- Job: end rib of a drone's foam body. It sets the pitch of two spar sleeves and takes the screws of the wing module outboard.
- Datum: X aft from the nose, Z up from the chord line.
- Outline: the wing section at this station, X 250 to 695, about 54 mm thick, trailing edge 3 mm.
- Sleeves: 14 mm outside, at X 352 and 506, Z -7. The foam locates them only loosely.
- Module screws: M4, at X 385 and 472, Z -6. Their tee nuts sit on the inboard face, with a barrel 5.4 mm across and 2.8 mm long.
- Cables: two power leads with plugs about 16 × 8 mm and a signal lead pass near X 430, Z 4, after the rib is in place.
- Load: 97 N of wing lift at 3.8 g, possibly all at the rear sleeve.
- Damp air. 600 a year.

Accuracy of the hole pitch matters most, since the foam can't give it. Laser-cut plywood does so in one flat cut and glues well to foam. Black paint keeps damp out.

The sheet is 3 mm thick, which just buries the 2.8 mm barrel of the tee nuts. Bearing stress at the rear sleeve is 97/(14 × 3) = 2.3 MPa, low for plywood. The sleeve holes are 14.1 mm and the nut holes 5.5 mm, so both parts go in by hand and are glued.

The cable window is 50 × 28 mm with 5 mm corners. The plugs pass one after another, and about 10 mm of wood or more remains above and below. Three rounded slots, one near the nose and two toward the tail, take out weight where no load enters. The wood round the sleeves and screws stays whole.

The model, in build123d:

```python
"""Body rib, drawn flat: X runs aft from the nose, Y is the brief's Z, and the sheet's thickness runs along Z."""

import functools
import math
from build123d import *

ROOT_LE, ROOT_TE = 250, 695
ROOT_HALF, ROOT_CAMBER, ROOT_FORE = 26.5, 6, 0.35  # reflexed section, 12% thick
EDGE = 3
BODY_Y = 197
BODY_ROWS = [
    (0, 0, 828, 72, 88, 0.55, 0.15, 0),
    (25, 5, 813, 71, 86, 0.55, 0.15, 0),
    (46, 18, 783, 69, 83, 0.57, 0.15, 0),
    (60, 34, 762, 67, 80, 0.6, 0.15, 0),
    (75, 58, 744, 64, 76, 0.63, 0.15, 0),
    (97, 102, 724, 58, 67, 0.7, 0.16, 0),
    (125, 166, 708, 45, 49, 0.82, 0.22, 2),
    (143, 200, 702, 36, 38, 0.9, 0.28, 4),
    (166, 231, 697, 30, 30, 0.97, 0.33, 5.5),
    (185, 246, 695, 27, 27, 1, ROOT_FORE, ROOT_CAMBER),
    (BODY_Y, ROOT_LE, ROOT_TE, ROOT_HALF, ROOT_HALF, 1, ROOT_FORE, ROOT_CAMBER),
]
RIB = 3
BOOM = 20
BOOM_Y = 312
LEG_Y = BOOM_Y + BOOM / 2
WING_Y = LEG_Y + 2 * RIB
SPAR_XS = (352, 506)
SPAR_Z = -7
SLEEVE_D = 14
SLEEVE_HOLE = SLEEVE_D + 0.1
DUCT_X, DUCT_Z, DUCT = 430, 4, (50, 28)  # cable way through the wing root
ROOT_BOLTS = [(385, -6), (472, -6)]
TEE_NUT_D = 5.4
RIB_WINDOWS = [(300, 5, 56, 28), (565, 0.5, 68, 16), (628, 0, 42, 7)]  # X, Z, length, width
TIP_Y, SWEEP = 1157, 28
TRAILING_EDGE = [(WING_Y, ROOT_TE), (380, 696), (436, 699), (528, 712), (628, 735), (740, 766), (1115, 868), (1170, 883)]
TIP_LE_Z, TIP_TE_Z = -12, -3  # washout


def blend(rows, at):
    """A row between those of a table, on curves that never overshoot."""
    k = max(i for i in range(len(rows) - 1) if i == 0 or rows[i][0] <= at)
    step = rows[k + 1][0] - rows[k][0]
    t, out = (at - rows[k][0]) / step, []
    for c in range(1, len(rows[0])):
        rates = [(b[c] - a[c]) / (b[0] - a[0]) for a, b in zip(rows, rows[1:])]
        first = rates[0] if rows[0][0] else 0  # level on the centre line
        slopes = [first, *(2 * p * q / (p + q) if p * q > 0 else 0 for p, q in zip(rates, rates[1:])), rates[-1]]
        out.append((1 + 2 * t) * (1 - t) ** 2 * rows[k][c] + t * t * (3 - 2 * t) * rows[k + 1][c]
                   + step * t * (1 - t) * ((1 - t) * slopes[k] - t * slopes[k + 1]))
    return out


@functools.cache
def station(y):
    """The section at Y: a row as in BODY_ROWS, then the heights of its leading and trailing edge."""
    y = abs(y)
    if y <= WING_Y:
        return *blend(BODY_ROWS, min(y, BODY_Y)), 0, 0
    lead, trail = ROOT_LE + (y - WING_Y) * math.tan(math.radians(SWEEP)), blend(TRAILING_EDGE, y)[0]
    size, out = (trail - lead) / (ROOT_TE - ROOT_LE), (y - WING_Y) / (TIP_Y - WING_Y)
    return lead, trail, ROOT_HALF * size, ROOT_HALF * size, 1, ROOT_FORE, ROOT_CAMBER * size, TIP_LE_Z * out, TIP_TE_Z * out


def fullness(u, tail, fore):
    return math.sqrt(u) * (1 - u) ** tail * (1 - fore * u)


@functools.cache
def fullest(tail, fore):
    return max(fullness(k / 100, tail, fore) for k in range(20, 55))


def skin(x, y, side):
    """Height of the upper (side 1) or lower (side -1) skin."""
    lead, trail, high, deep, tail, fore, camber, z_lead, z_trail = station(y)
    u = min(max((x - lead) / (trail - lead), 0), 1)
    half = (high if side > 0 else deep) * fullness(u, tail, fore) / fullest(tail, fore)
    middle = z_lead + (z_trail - z_lead) * u + camber * 10.5 * u * (1 - u) * (0.75 - u)
    return middle + side * (half + u * EDGE / 2)


def chord_shares(steps):
    """Shares of the chord, close together at the nose, and their side: from the upper trailing edge round to the lower."""
    reach = 0.94 * math.pi
    return [((1 - math.cos(reach * k / steps)) / (1 - math.cos(reach)), 1 if k < 0 else -1) for k in range(-steps, steps + 1)]


def airfoil(y):
    lead, trail = station(y)[:2]
    return [(x := lead + (trail - lead) * u, skin(x, y, side)) for u, side in chord_shares(14)]


def closed_spline(points):
    curve = Edge.make_spline([Vector(p) for p in points], parameters=list(range(len(points))))
    return Wire([curve, Edge.make_line(points[-1], points[0])])


def root_section():
    with BuildSketch() as outline:
        add(Face(closed_spline([(x, z, 0) for x, z in airfoil(WING_Y)])))
    return outline.sketch


def rib_blank(hole, windows=RIB_WINDOWS):
    """The root section with its spar holes and lightening holes."""
    with BuildSketch() as blank:
        add(root_section())
        with Locations(*((x, SPAR_Z) for x in SPAR_XS)):
            Circle(hole / 2, mode=Mode.SUBTRACT)
        for x, z, length, width in windows:
            with Locations((x, z)):
                SlotOverall(length, width, mode=Mode.SUBTRACT)
    return blank.sketch


spar_hole = SLEEVE_HOLE
bolt_hole = TEE_NUT_D + 0.1

with BuildPart() as rib:
    with BuildSketch():
        add(rib_blank(spar_hole))
        with Locations((DUCT_X, DUCT_Z)):
            RectangleRounded(*DUCT, 5, mode=Mode.SUBTRACT)
        with Locations(*ROOT_BOLTS):
            Circle(bolt_hole / 2, mode=Mode.SUBTRACT)
    extrude(amount=RIB)

result = rib.part
```
